One upright side of a C-shaped bench frame, 200 a year, carries half of a 30 kg head and cabinet and 25 N of robot reaction at z 529, indoors. With x rearward from the frame's front and z up from the bench, it joins a front wall at x 0 to 5 (to z 46), a rear wall at x 499 to 502 and a deck at z 27.5 to 30; its head starts behind a beam at x 70, rests on a rail at z 535 as far as x 221, and carries a cabinet at z 575. Hands need x 0 to 300, z 60 to 480 open; a 67 x 40 cover at (193, 22) has M3 screws at ±28.5, ±15 and hides a cable opening, a connector plate at (477, 20) has an M8x1 socket at (470.5, 20), an M5 air fitting at (481, 20) and M2.5 screws at (487.5, 14), (487.5, 26) and (466.5, 26.5), and a valve inside has M3 screws at (270, 556) and (307, 556).

Stiffness matters more than strength here, because the robot's reaction shakes the head. I cut the whole C from one 5 mm S235 plate, so no joint lies in the bend between column and head. The column is about 120 mm deep: 25 N at z 529 bends it by F·L³/3EI, about 0.006 mm over 483 mm. Large radii of 115 and 50 mm lead from the column into base and head and keep the throat free of sharp inner corners.

Laser cutting suits a flat outline of this size and needs no tooling. The plate is welded to its neighbours and coated with them. At 5 mm it is thick enough to tap, so the cover, the connector plate and the two fittings need no nuts. The valve's holes are 3.4 mm clearance, as its own body is threaded. A 44 x 18 mm window with rounded corners lies behind the cover and leaves metal round the cover's screws.

CAD program (CadQuery, mm):

```python
"""Near side, lying flat with its outer face up: x runs rearward from the frame's front, and y here is the brief's z, up from the bench."""

import cadquery as cq

FRAME_L = 502
FRAME_H = 575
PLATE_T = 5
BASE_H = 46
HEAD_X = 65
HEAD_Z = 535
HEAD_STEP_X = 221
HEAD_STEP_R = 8
THROAT = [(370, 480, 50), (386, 262, 800), (349, BASE_H, 115)]  # corners of the C: x, z, radius
COVER_X, COVER_Z, COVER_L, COVER_H = 193, 22, 67, 40
PORT_X = 477
PORT_Z = 20
PORT_SOCKET, PORT_AIR, PORT_HOLES = (-6.5, 0), (4, 0), [(10.5, -6), (10.5, 6), (-10.5, 6.5)]
EJECTOR_HOLES = [(270, 556), (307, 556)]
RAIL_T = 12
MOUNT_TOP = HEAD_Z - RAIL_T
CLEAR = {2.5: 2.9, 3: 3.4, 4: 4.5, 5: 5.5, 6: 6.6}


def drill(body, d, spots, x=0, y=0):
    return body.faces(">Z").workplane(origin=(x, y, PLATE_T)).pushPoints(spots).hole(d)


def side_plate():
    front = HEAD_X + PLATE_T
    rounded = [(HEAD_STEP_X, MOUNT_TOP, HEAD_STEP_R)] + THROAT
    corners = [(0, 0), (FRAME_L, 0), (FRAME_L, FRAME_H), (front, FRAME_H), (front, HEAD_Z), (HEAD_STEP_X, HEAD_Z)]
    corners += [(x, y) for x, y, _ in rounded] + [(0, BASE_H)]
    plate = cq.Workplane("XY").polyline(corners).close().extrude(PLATE_T)
    for x, y, radius in rounded:
        plate = plate.edges(cq.selectors.NearestToPointSelector((x, y, PLATE_T / 2))).fillet(radius)
    return plate


side = side_plate()

window = (
    cq.Workplane("XY", origin=(COVER_X, (8 + 26) / 2, 0))
    .rect(2 * 22, 26 - 8)
    .extrude(PLATE_T)
    .edges("|Z")
    .fillet(4)
)
side = side.cut(window)

side = (
    side.faces(">Z")
    .workplane(origin=(COVER_X, COVER_Z, PLATE_T))
    .rarray(COVER_L - 10, COVER_H - 10, 2, 2)
    .hole(3)
)
for d, spots in ((8, [PORT_SOCKET]), (5, [PORT_AIR]), (2.5, PORT_HOLES)):
    side = drill(side, d, spots, PORT_X, PORT_Z)
side = drill(side, CLEAR[3], EJECTOR_HOLES)

result = side
```
